Fitters open a robot's connector box to reach its wiring, and this part closes it again. The box's rim is 140 × 180 mm outside, with 8 mm corners and 4 mm walls. A foam gasket 6 mm wide and 3 mm thick lies on it, flush with the outside, and should be squeezed to 2 mm. Four stand-offs with M4 threads end 2 mm above the rim at (±54, ±79) from its centre. The box holds 400 V wiring, so the part needs a protective earth connection of its own, by an M6 stud. We make 150 boxes a year.

The lid is a flat sheet of DC01, 3 mm thick, laser-cut to the rim's own outline of 140 × 180 mm with 8 mm corners, so the whole gasket is covered. It needs no folded edge, because the stand-offs hold it near its corners and set the gap. Tightened down on them, it squeezes the foam to 2 mm and no further.

Four 4.5 mm holes take the M4 screws. They lie inside the gasket's line, with nearly 3 mm between hole and foam. A 6.6 mm hole at (−40, 40) takes the earth stud. It is away from the screws, so a ring terminal and its nuts have room, and the paint is masked there for bare contact.

The model, in FreeCAD:

```python
"""Box lid."""

import FreeCAD as App
import Part
from FreeCAD import Vector

CLEAR = {3: 3.4, 4: 4.5, 5: 5.5, 6: 6.6, 8: 9, 10: 11}  # ISO 273 medium


def four(x, y, centre=(0, 0)):
    return [(centre[0] + i * x, centre[1] + j * y) for i, j in ((1, 1), (-1, 1), (-1, -1), (1, -1))]


BOX_X = 140
BOX_Y = 180
BOX_R = 8
BOX_T = 3
LID_POSTS = four(54, 79)
LID_STUD = (-40, 40)
LID_HOLES = [(LID_POSTS, CLEAR[4]), ([LID_STUD], CLEAR[6])]


def drill(shape, patterns):
    """Cuts hole patterns into the part that is being built."""
    for points, d in patterns:
        for x, y in points:
            shape = shape.cut(Part.makeCylinder(d / 2, BOX_T + 2, Vector(x, y, -1)))
    return shape


piece = Part.makeBox(BOX_X, BOX_Y, BOX_T, Vector(-BOX_X / 2, -BOX_Y / 2, 0))
corners = [e for e in piece.Edges if e.BoundBox.ZLength > BOX_T / 2]
piece = piece.makeFillet(BOX_R, corners)
piece = drill(piece, LID_HOLES)

result = piece
Part.show(result)
```
